The outer half of a toy's track gearbox closes a case of 85 x 29.4 mm with 12 mm corners and 1.6 mm walls, centred 24.6 mm ahead of the drive shaft, with screw bosses 34.8 mm ahead (11.6 mm above and below the shaft plane) and 14.6 mm behind. Measured outboard from the joint, 2 mm gear pins end at 1.5 mm; they stand 40.8, 28.8 and 14.4 mm ahead, with gears ending at -10.8, -6.4 and -0.6 mm. The output gear's 7.8 mm hub reaches 3.7 mm, and the shaft's bush, 9 mm across with a 13 mm flange outboard, runs from 10.7 to its flange at 16.7 mm and carries 157 N at 14.7 mm, beyond a 13 mm wide slot in the body; 120,000 are needed a year.

The bush lies well outside the case, so the lid needs a spout, and the spout's root decides its size. The 157 N act 11.7 mm from the plate: 157 x 11.7 / 158 mm³ = 12 MPa. ABS carries that, with an outside of 12.4 mm at the tip that still passes the 13 mm slot. The bore leaves at least 0.3 mm round the gear's hub and widens outward to a seat of 8.95 mm, so the bush is a press fit and its flange stops on the spout's end.

The plate at the spout's foot takes the same moment, and that sets its thickness. Taken as a disc held at the case's edge, 14.7 mm from the shaft, a plate of 1.8 mm would see about 2 x 157 x 12.9 / (14.7 x 1.8²) = 85 MPa, and ABS yields at about 40. So the plate is 3 mm thick, which leaves 2 x 157 x 11.7 / (14.7 x 3²) = 28 MPa. Only round seats of 8 mm under the three screw heads are 1.8 mm thick, so that the heads stand no further out. The nearest begins 10.6 mm from the shaft, clear of the spout's foot.

The pins' blind holes end 1.2 mm short of the plate's outer face, which keeps the grease in. Inside, posts end 0.2 mm from the gears and hold them in place along their pins.

An interrupted lip, 1.5 mm deep with 0.1 mm to the case's wall, lines up both halves before the three screws go in. All of it moulds in one straight draw.

CAD program (build123d, mm):

```python
"""Gear lid. The outer half of a gearbox, with the spout that carries the wheel's bush. z points outboard from the joint."""

import math
from build123d import *

DRAFT = 0.6  # degrees, on ribs, bosses and bores
LEAN = math.tan(math.radians(DRAFT))
PLAY = 0.2  # between mouldings
GRIP = 0.05  # interference that centres a part in plastic; a shoulder, flat or ring holds it
SLIP = 0.06  # a side, where a moulded seat takes a part that doesn't move in it
SEAT_LAND = 2.8  # the part of a seat that has no draft
SCREW = dict(d=2.6, length=8, head=4.9, high=2.16, pilot=2.08, clear=2.9, boss=5.2)
SHAFT_BORE = 5
MODULE = 0.6
MESHES = [(10, 30, 67, 3), (10, 30, 70.7, 3), (12, 36, 74.5, 3.6), (12, 36, 78.9, 5)]
PINION_OVER = 0.5  # a pinion is wider than its wheel
OUTPUT_HUB_D = 7.8
GEAR_Y = [-sum(MODULE * (p + w) / 2 for p, w, _, _ in MESHES[k:]) for k in range(5)]
LID_X = 85
CASE_SIZE, CASE_MID, CASE_R = (85, 29.4), -24.6, 12
CASE_WALL = 1.6
LID_WALL, LID_SEAT_D = 1.8, 8  # under the heads of the lid's screws
LID_PLATE = 3  # the rest of the lid's plate, which takes the spout's moment
CASE_SCREWS = [(-34.8, 11.6), (-34.8, -11.6), (14.6, 0)]
PIN_D, PIN_LENGTH, PIN_X = 2, 22, 64.5
SPOUT_D, SPOUT_X = 12.4, 101.7  # the shaft's head stands 0.3 from the bush's flange
OUTER_BUSH = dict(bore=SHAFT_BORE, d=9, length=8, flange=13, thick=2)  # ISO 2795 sintered bushes


def post(x, y, tip, root, d):
    """A boss or cored hole along z, d across at its tip, with draft."""
    high = abs(root - tip)
    return Solid.make_cone(d / 2, d / 2 + high * LEAN, high, Plane((x, y, tip), z_dir=(0, 0, root - tip)))


def bore(x, y, z0, z1, d):
    return Solid.make_cylinder(d / 2, abs(z1 - z0), Plane((x, y, min(z0, z1))))


def seat(x, y, floor, mouth, d):
    """A cored hole that fits a pin or bush along its last SEAT_LAND, and opens with draft from there."""
    land = floor + math.copysign(SEAT_LAND, mouth - floor)
    return bore(x, y, floor, land, d).fuse(post(x, y, land, mouth, d))


def pinion_end(k):
    """Distance of the outer face of mesh k's pinion from the vehicle's middle, from which LID_X, PIN_X and SPOUT_X count too."""
    return MESHES[k][2] + MESHES[k][3] + PINION_OVER


def case_outline(less):
    with BuildSketch() as outline:
        with Locations((CASE_MID, 0)):
            RectangleRounded(CASE_SIZE[0] - 2 * less, CASE_SIZE[1] - 2 * less, CASE_R - less)
    return outline.sketch


spout, pin_end = SPOUT_X - LID_X, PIN_X + PIN_LENGTH - LID_X + 0.3
with BuildPart() as lid:
    extrude(case_outline(0), amount=LID_PLATE)
    with BuildSketch():  # a lip locates it in the case
        add(case_outline(CASE_WALL + 0.1))
        add(case_outline(CASE_WALL + 1.1), mode=Mode.SUBTRACT)
        with Locations(*CASE_SCREWS):
            Circle(SCREW["boss"] / 2 + 0.6, mode=Mode.SUBTRACT)
        with Locations((0, 0), (GEAR_Y[3], 0)):
            Rectangle(15, CASE_SIZE[1], mode=Mode.SUBTRACT)
    extrude(amount=-1.5)
    add([post(GEAR_Y[k + 1], 0, pinion_end(k + 1) - LID_X + PLAY, 1, 4.4) for k in range(3)])
    add(post(0, 0, spout, 1, SPOUT_D))
    holes = [bore(x, y, -1, 3, SCREW["clear"]) for x, y in CASE_SCREWS] + [seat(y, 0, pin_end, -15, PIN_D + 2 * SLIP) for y in GEAR_Y[1:4]]
    holes += [post(x, y, LID_WALL, LID_PLATE + 1, LID_SEAT_D) for x, y in CASE_SCREWS]  # seats of the screws' heads
    add(holes, mode=Mode.SUBTRACT)
    floor = spout - OUTER_BUSH["length"] + OUTER_BUSH["thick"]
    with BuildSketch(Plane.XZ):
        r = (OUTER_BUSH["d"] - GRIP) / 2
        Polygon((0, 0), (OUTPUT_HUB_D / 2 + 0.35, 0), (r, floor), (r, floor + SEAT_LAND), (r + 0.04, spout - 0.4), (r + 0.4, spout), (0, spout), align=None)
    revolve(axis=Axis.Z, mode=Mode.SUBTRACT)

result = lid.part
```
